- Prevents an air cylinder's tool plate from turning.
- Datum: the end face in the plate, which sits 1 mm deep in a 6.1 mm seat. An M4 screw enters the rod by 7.2 mm.
- The rod slides in a polymer bush, 6.015 mm in bore and 10 mm long. The bush lies 8.2 to 18.2 mm from the datum when retracted and 38.7 to 48.7 mm when extended.
- Retracted, a hollow fixed screw begins at 52.4 mm. Its 4.2 mm passage is the only access to the rod's free end, which must be held while the M4 screw is tightened.
- Side load 11 N at the bush; free play across the rod at most 0.1 mm.
- Open to humid workshop air.
- 10,000 a year.

The free end sets the length. At 51 mm the rod still fills its bush when extended, with 1.8 mm to spare before its end chamfer, and stops 1.4 mm short of the hollow screw when retracted.

Stainless 303 resists the humid air and turns well. Centreless grinding and polishing bring it to 5.96 mm, which gives 0.055 mm play in the bush.

The M4 thread is 8.5 mm deep and leaves a tube of 5.96 × 4 mm there. Extended, 11 N at 42.7 mm from the plate makes 470 N·mm. With a section modulus of 16.6 mm³, the stress is 28 MPa.

A 3 mm hexagon key fits through the 4.2 mm passage, so I broach a matching socket, 3 mm deep, in the free end. Its pilot hole goes 1 mm deeper for the chips. A 0.5 mm chamfer guides this end into the bush.

The part in CadQuery (millimetres):

```python
"""Guide rod. The end in the tool plate is at z = 0."""

import math
import cadquery as cq

EDGE = 0.3  # chamfer at the mouths of seats
BREAK = 0.15  # chamfer on the outlines; it marks the seams
COUNTERSINK = 0.2  # at the mouths of tapped holes
DRILL_POINT = 140
TAP_DRILL = {4: 3.3, 5: 4.2, 6: 5}
GUIDE_D = 6
SHAFT_PLAY = 0.04  # comes off each rod
GUIDE_SCREW = 4  # M4 with the head of ISO 4762 into each guide rod
ROD_LEAD = 0.5  # lead-in at the free end, which passes the bush
GUIDE_LENGTH = 51  # fills its bush when extended, and stops short of the hollow screw
GUIDE_THREAD_DEPTH = 8.5
GUIDE_DRILL_DEPTH = 10
GUIDE_KEY = 3  # hexagon socket in the free end; an ISO 2936 key reaches it through the hollow screw
GUIDE_SOCKET_AF = GUIDE_KEY + 0.05
GUIDE_KEY_DEPTH = 3
GUIDE_KEY_PILOT_D = 3.1
GUIDE_KEY_PILOT_DEPTH = 4  # with room for the broach's chips


def point_depth(d):
    """Length of a drill's point."""
    return d / 2 / math.tan(math.radians(DRILL_POINT / 2))


def half_section(points):
    """A closed half section of (radius, z) points, to revolve about z."""
    return cq.Workplane("XZ").polyline(points).close()


def tapped_hole(thread, thread_depth, drill_depth):
    """A blind tapped hole along +z, with its countersink and drill point."""
    core = TAP_DRILL[thread]
    return half_section([
        (0, 0), (thread / 2 + COUNTERSINK, 0), (thread / 2, COUNTERSINK), (thread / 2, thread_depth), (core / 2, thread_depth),
        (core / 2, drill_depth), (0, drill_depth + point_depth(core)),
    ]).revolve(360, (0, 0), (0, 1))


d = GUIDE_D - SHAFT_PLAY
rod = (
    cq.Workplane("XY")
    .circle(d / 2)
    .extrude(GUIDE_LENGTH)
    .faces("<Z").edges().chamfer(BREAK)
    .faces(">Z").edges().chamfer(ROD_LEAD)
    .cut(tapped_hole(GUIDE_SCREW, GUIDE_THREAD_DEPTH, GUIDE_DRILL_DEPTH))
)

# The socket that holds the rod while its screw is turned
pilot, floor = GUIDE_KEY_PILOT_D / 2, GUIDE_LENGTH - GUIDE_KEY_PILOT_DEPTH
pilot_hole = half_section([
    (0, floor - point_depth(GUIDE_KEY_PILOT_D)), (pilot, floor), (pilot, GUIDE_LENGTH - EDGE), (pilot + EDGE, GUIDE_LENGTH), (0, GUIDE_LENGTH),
]).revolve(360, (0, 0), (0, 1))
socket = (
    cq.Workplane("XY")
    .workplane(offset=GUIDE_LENGTH)
    .polygon(6, GUIDE_SOCKET_AF / math.cos(math.radians(30)))
    .extrude(-GUIDE_KEY_DEPTH)
)

result = rod.cut(pilot_hole).cut(socket)
```
